A fingertip lever sets the mouth of a block plane by moving a vertical 6 mm stem along a straight line. Measured from the lever's pivot, the stem must travel from 16.5 mm to 12.5 mm while the lever swings 64°, half to each side of that line. The pivot pin is riveted into the lever by a 2.4 mm tail. The lever lies on a flat iron seat 20 mm wide that ends on an arc 26 mm from the pivot. A 10.5 mm shoulder on the stem clamps it there with 800 N, and above the shoulder spreads a 21.5 mm knob, so the finger needs something to push beyond it. Hands are damp and dusty. The plane sells 20,000 a year, with one lever in each.

A flat cam does this job, so I make it from 1.5 mm DC01 strip, pierced, bent and blanked in a progressive die, then nickel plated against damp hands. The volume carries the die.

The cam is a 6.3 mm slot whose radius falls from 16.5 to 12.5 mm over the swing. A finger about 30 mm out moves some 33 mm for those 4 mm, roughly 8:1, which makes small changes easy. The loop round the slot is 13 mm wide. That leaves webs of 3.35 mm, and the shoulder bears on 2.1 mm of steel at each side.

The ear is 8.4 mm across, with 3 mm of steel round the rivet. The 6.5 mm wide tab starts to bend 26.5 mm from the pivot, just past the seat's edge. It drops by 30° over an inner radius of 6 mm and ends beyond the knob.

The part in OpenSCAD (millimetres):

```openscad
// Mouth lever.

$fn = 96;
eps = 0.01;

PAD_REACH = 26;
STRIP = 1.5;  // the strip's thickness
TAIL_FLAT = 0.5;  // half the flat at the tip of the tail
PIN_SHANK = 2.4;
// the slot's radii about the pin, and angles
CAM_OPEN = 16.5;
CAM_SET = 16;
CAM_SHUT = 12.5;
CAM_SWING = 32;
MOUTH_POSE = 24;
CAM_SLOT = 6.3;
LOOP_W = 13;
EAR_D = 8.4;
NECK_W = 5.5;
TAB_W = 6.5;
TAB_START = PAD_REACH + 0.5;
TAB_BEND = [6, 30, 3.5];  // radius, angle, straight

function polar(radius, angle) = radius * [cos(angle), sin(angle)];

// Points along an arc, without its last one.
function arc(centre, radius, from, to, steps = 64) =
    [for (i = [0 : steps - 1]) centre + polar(radius, from + (to - from) * i / steps)];

// The centre of the circle through three points.
function arc_centre(a, b, c) =
    let (u = b - a, v = c - a)
    a + [v.y * (u * u) - u.y * (v * v), u.x * (v * v) - v.x * (u * u)] / (2 * cross(u, v));

// The outline of a slot of this width along the cam's arc.
module cam_slot(width) {
    first = polar(CAM_OPEN, -CAM_SWING);
    last = polar(CAM_SHUT, CAM_SWING);
    centre = arc_centre(first, polar(CAM_SET, -MOUTH_POSE), last);
    radius = norm(first - centre);
    from = atan2(first.y - centre.y, first.x - centre.x);
    to = atan2(last.y - centre.y, last.x - centre.x);
    r = width / 2;
    polygon(concat(
        arc(centre, radius + r, from, to),
        arc(last, r, to, to + 180),
        arc(centre, radius - r, to, from),
        arc(first, r, from + 180, from + 360)
    ));
}

// Rounds the inner corners of an outline.
module fillet_inner(r) {
    offset(r = -r) offset(delta = r) children();
}

// The tail of a strip that lies on z = 0: bent down from x = start on, with a round end.
module bent_tail(start, bend, width) {
    radius = bend[0];
    angle = bend[1];
    straight = bend[2];
    top = radius + STRIP;
    corner = width / 2 - TAIL_FLAT;
    steps = 32;

    // A point of the side profile, about the centre of the bend.
    function along(r, a, d = 0) = [r * sin(a) + d * cos(a), r * cos(a) - d * sin(a)];

    translate([start, 0, -radius])
    difference() {
        rotate([90, 0, 0])
        linear_extrude(width, center = true)
        polygon(concat(
            [[-eps, top]],
            [for (i = [0 : steps]) along(top, angle * i / steps)],
            [along(top, angle, straight), along(radius, angle, straight)],
            [for (i = [steps : -1 : 0]) along(radius, angle * i / steps)],
            [[-eps, radius]]
        ));

        // round end
        rotate([0, angle, 0])
        translate([0, 0, radius - eps])
        linear_extrude(STRIP + 2 * eps)
        for (side = [0, 1])
            mirror([0, side])
            translate([straight - corner, TAIL_FLAT])
            difference() {
                square(corner + eps);
                circle(corner);
            }
    }
}

// The mouth lever's flat part, about its pin.
module mouth_plate() {
    linear_extrude(STRIP)
    difference() {
        fillet_inner(0.9) {
            // ear
            circle(d = EAR_D);
            // neck
            translate([0, -NECK_W / 2]) square([CAM_SHUT, NECK_W]);
            // loop and tab
            fillet_inner(3) {
                cam_slot(LOOP_W);
                translate([CAM_SHUT, -TAB_W / 2]) square([TAB_START - CAM_SHUT, TAB_W]);
            }
        }
        cam_slot(CAM_SLOT);
        // pin hole
        circle(d = PIN_SHANK);
    }
}

module lever() {
    union() {
        mouth_plate();
        bent_tail(TAB_START, TAB_BEND, TAB_W);
    }
}

lever();
```
